Two posts carry a removable cuvette holder above the floor of a sample chamber, and also clamp the chamber down. Heights are in mm from the post's seat.

- Below the seat: a steel sleeve, bore 4.3, 6 long, inside a plastic boss 10.5 wide. The post must cover both. Under the sleeve is an M4 thread, 12 deep.
- Above: the holder's plate, 3 thick, rests at height 24. It has an 8 mm round hole over one post and a slot 8.2 wide over the other, and must return to the same place each time.
- A thumbscrew, M4 x 10 with a 12 mm collar, presses the plate down.
- The post must stay tight when the thumbscrew is undone.
- It meets spilled samples and is wiped with 70% ethanol.
- 6,000 a year.

Stainless 303 resists the spills and cuts easily. Hexagon bar, 12 mm across flats, covers the 10.5 mm boss and takes a spanner, so the post can be tightened much harder than a thumbscrew. The bar is sawn and both ends are turned.

The body is 24 mm high. On top a round dowel, 7.95 mm in diameter, locates the plate with 0.05 mm of play in the round hole. It is only 2.5 mm high: it stays 0.5 mm below the plate's upper face, so the thumbscrew's collar clamps the plate and not the dowel. A 0.4 mm chamfer leads the plate on.

The M4 hole is 13 mm deep from the dowel's top, and the thumbscrew uses 9.5 mm of it. The M4 stud below is 12 mm long: 6 mm pass through the sleeve and 6 mm hold in the thread. A 3 mm neck at its root lets the seat close fully.

The part in build123d (millimetres):

```python
"""Holder post."""

import math
from build123d import *

DECK = 37
SPACER = 45
BASE_Z = DECK + SPACER
BEAM = 130


def tan(angle):
    return math.tan(math.radians(angle))


SLEEVE = (6, 6, 4.3)
BEAM_HEIGHT = 15
CELL_Z = BEAM - BEAM_HEIGHT
HOLDER = (76, 140, 3)
HOLDER_POST_H, HOLDER_POST_AF, DOWEL = CELL_Z - HOLDER[2] - BASE_Z - SLEEVE[1], 12, (8, 2.5)
Z = Vector(0, 0, 1)


def peg(at, way, d, length, draft=0):
    """A round boss or hole that narrows along its way by the draft."""
    plane = Plane(at, z_dir=way)
    return Solid.make_cone(d / 2, d / 2 - length * tan(draft), length, plane) if draft else Solid.make_cylinder(d / 2, length, plane)


def cut(*tools):
    add(list(tools), mode=Mode.SUBTRACT)


POST_STUD, POST_RELIEF, POST_HOLE = 12, (3, 1.5), 13

d, high = DOWEL
with BuildPart() as p:
    with BuildSketch():
        RegularPolygon(HOLDER_POST_AF / 2, 6, major_radius=False)
    extrude(amount=HOLDER_POST_H)
    add([peg((0, 0, HOLDER_POST_H), Z, d - 0.05, high), peg((0, 0, 0), -Z, *POST_RELIEF), peg((0, 0, -POST_RELIEF[1]), -Z, 4, POST_STUD - POST_RELIEF[1])])
    chamfer(p.edges().sort_by(Axis.Z)[-1], 0.4)
    chamfer(p.edges().sort_by(Axis.Z)[0], 0.5)
    cut(peg((0, 0, HOLDER_POST_H + high), -Z, 4, POST_HOLE))

result = p.part
```
